Design the sliding tube of a batting tee's pole. It carries the soft ball stem on top and locks into the outer tube below. Datum: its lower end.

- Outer tube: bore 26.9 mm, with a round rail of 2 mm radius centred 14 mm from the axis. Its locking holes are opposite the rail. Play should be 0.3 to 0.6 mm on the diameter.
- Lock: a spring inside pushes a 6.3 mm button out, 71 mm up. The button tilts slightly when pressed.
- Stem: its collar rests on the top rim at 325 mm. Its 22.1 mm spigot should be gripped by about 0.6 mm. A 6.5 mm stud on it catches 15 mm under the rim, on the button's side. Opposite the stud, a round keyway of 4.25 mm radius, centred 14 mm from the axis, runs along the spigot.

The button takes 150 N along the axis, and bats strike the tube. Users pull the tubes apart and rejoin them in the dirt. 60,000 a year are wanted.

One constant section over 325 mm suits extrusion, and PP slides well and takes knocks. The outside is 26.5 mm, for 0.4 mm of play. The bore is 21.5 mm, to grip the spigot, which leaves a 2.5 mm wall. The button bears on it at 150 / (6.3 x 2.5) = 9.5 MPa.

A round groove of 2.25 mm radius clears the rail by 0.25 mm. The wall follows it as a low ridge inside the bore and stays 2 mm thick there, which helps the extrusion cool evenly. The ridge stands 1 mm into the bore, where the spigot's keyway passes over it. At the lower end the groove opens into a cone 8 mm across, which steers the tube onto the rail when the two are rejoined. The price is a ridge wall of only 0.25 mm at the very end, back to 2 mm within the next 2 mm.

The button's hole is 6.8 mm, half a millimetre over the shank, so that it can tilt. The stud's hole is 7.5 mm. Both are drilled opposite the groove. The top mouth is coned inside, to lead the spigot in.

The model, in CadQuery:

```python
"""Middle tube."""

from math import radians, sqrt, tan
import cadquery as cq

RIM_R = 0.5
MOUTH_LEAD = 0.7
MOUTH_ANGLE = 20
RAIL_X, RAIL_R, RAIL_PLAY, BLEND_R = 14, 2, 0.25, 0.5  # a round rail in a round groove keeps the button in line with the holes
HOLE_D = 6.5
FIRST_HOLE = 72
MIDDLE_D = 26.5
MIDDLE_L, WALL, GROOVE_WALL, FUNNEL_D = 325, 2.5, 2, 8
PASS_D, STUD_DOWN, STUD_HOLE_D = 6.8, 15, 7.5  # one hole passes the button, which tilts as it is pressed; the other catches the stem
END_GAP = 1  # locked in the outer tube's lowest hole, this tube ends short of that tube's lower end
MIDDLE_BORE = MIDDLE_D - 2 * WALL
GROOVE_R = RAIL_R + RAIL_PLAY
RIDGE_R = GROOVE_R + GROOVE_WALL  # the groove's back, inside the middle tube
BUTTON_UP = FIRST_HOLE - END_GAP + (PASS_D - HOLE_D) / 2


def grooved(d, r):
    """A circle less a round groove on its +x side."""
    return (
        cq.Sketch()
        .circle(d / 2)
        .push([(RAIL_X, 0)])
        .circle(r, mode="s")
        .reset()
        .vertices()
        .fillet(BLEND_R)
        .reset()
    )


def mouth(d, bore):
    """What is turned off a tube's top end, which is at z = 0. The cone also ramps the rail or ridge."""
    lead = bore / 2 + MOUTH_LEAD
    rim_x = d / 2 - RIM_R
    cone = (
        cq.Workplane("XZ")
        .polyline([(0, 0), (0, -lead / tan(radians(MOUTH_ANGLE))), (lead, 0)])
        .close()
        .revolve(360, (0, 0, 0), (0, 1, 0))
    )
    rim = (
        cq.Workplane("XZ")
        .moveTo(rim_x, 0)
        .threePointArc(
            (rim_x + RIM_R / sqrt(2), -RIM_R + RIM_R / sqrt(2)),
            (d / 2, -RIM_R),
        )
        .lineTo(d / 2 + RIM_R, -RIM_R)
        .lineTo(d / 2 + RIM_R, RIM_R)
        .lineTo(rim_x, RIM_R)
        .close()
        .revolve(360, (0, 0, 0), (0, 1, 0))
    )
    return cone.union(rim)


bore = cq.Workplane("XY").placeSketch(grooved(MIDDLE_BORE, RIDGE_R)).extrude(MIDDLE_L)

# the funnel turns the groove onto the rail
funnel = cq.Workplane(
    obj=cq.Solid.makeCone(FUNNEL_D / 2, 0, FUNNEL_D / 2, pnt=cq.Vector(RAIL_X, 0, 0))
)

holes = (
    cq.Workplane("YZ")
    .moveTo(0, BUTTON_UP)
    .circle(PASS_D / 2)
    .moveTo(0, MIDDLE_L - STUD_DOWN)
    .circle(STUD_HOLE_D / 2)
    .extrude(-MIDDLE_D)
)

result = (
    cq.Workplane("XY")
    .placeSketch(grooved(MIDDLE_D, GROOVE_R))
    .extrude(MIDDLE_L)
    .cut(bore)
    .cut(mouth(MIDDLE_D, MIDDLE_BORE).translate((0, 0, MIDDLE_L)))
    .cut(funnel)
    .cut(holes)
)
```
